Four swivels on our grinder are clamped by small parts pushed radially against a groove in a round spigot. They must pull the swivel's two flat faces together as they press inward.

The spigots are 50 to 64 mm in diameter. Each groove is 7 mm wide along the spigot's axis, and its floor slopes at 30° to that axis, from 4 mm deep to nothing. The part slides in a 6.8 mm radial hole aimed at the groove's middle. Further out the same hole is tapped M8, and the part goes in through that thread.

Its back must lie 10 mm from the slope, measured on the hole's axis. A 5.5 mm screw point or an M8 set screw pushes there with up to 2,500 N. There are eleven on a machine, so 660 a year.

Everything follows from the hole and the slope. The wedge is a 6.6 mm pin, because it has to pass the M8 thread's 6.65 mm core and then slide in the 6.8 mm hole.

Its end is bevelled at 30° to lie on the groove's slope. A push of 2,500 N then draws the faces together with 2,500 x tan 30° = 1,440 N, before friction. The wedge spans 6.6 mm of the 7 mm groove, so it doesn't catch the sides.

The length is 10 mm on the axis, which puts the back where the screw expects it. The long tip is blunted by 0.3 mm to keep it out of the groove's corner.

The back has a screwdriver slot 1 mm wide and 1 mm deep, in line with the bevel's fall. With a plain back, nothing would show or set which way the bevel faces once the round pin is down its hole. Turned half round, it bears on the edge of its long tip, and its back stands 3.5 mm too far out. The fitter turns the slot in line with the spigot's axis; the depth of the back then tells the right way from the half turn.

Compression is 2,500 / 34.2 = 73 MPa in the pin. The 5.5 mm screw point has a 3 mm hole in its end and a 0.3 mm chamfer, and the slot leaves 9.9 mm² under it, so the pressure there is 2,500 / 9.9 = 253 MPa. Both are below the 340 MPa at which plain C45 yields. The pin is turned and parted from bar, and the bevel and the slot are milled afterwards in one clamping, which keeps them in line.

The model, in CadQuery:

```python
"""Lock wedge. From its back; its bevel lies on the slope of a spigot's groove."""

import math
import cadquery as cq

WEDGE_L = 10
WEDGE_ANGLE = 30
WEDGE_SLOPE = math.tan(math.radians(WEDGE_ANGLE))
SHOE_BORE = 6.8
SLOT_W = 1
SLOT_DEPTH = 1

r = SHOE_BORE / 2 - 0.1
tip = -WEDGE_L - r * WEDGE_SLOPE + 0.3
reach = 2 * r  # the cutters of bevel and slot run past the pin

bevel = (
    cq.Workplane("XZ")
    .polyline([
        (-reach, -WEDGE_L - reach * WEDGE_SLOPE),
        (reach, -WEDGE_L - reach * WEDGE_SLOPE),
        (reach, -WEDGE_L + reach * WEDGE_SLOPE),
    ])
    .close()
    .extrude(reach, both=True)
)

# For a screwdriver; it runs along the bevel's fall, and shows how the bevel lies
slot = cq.Workplane("XY").box(2 * reach, SLOT_W, 2 * SLOT_DEPTH)

wedge = (
    cq.Workplane("XY")
    .circle(r)
    .extrude(tip)
    .faces(">Z")
    .edges()
    .chamfer(0.3)
    .cut(bevel)
    .cut(slot)
)

result = wedge
```
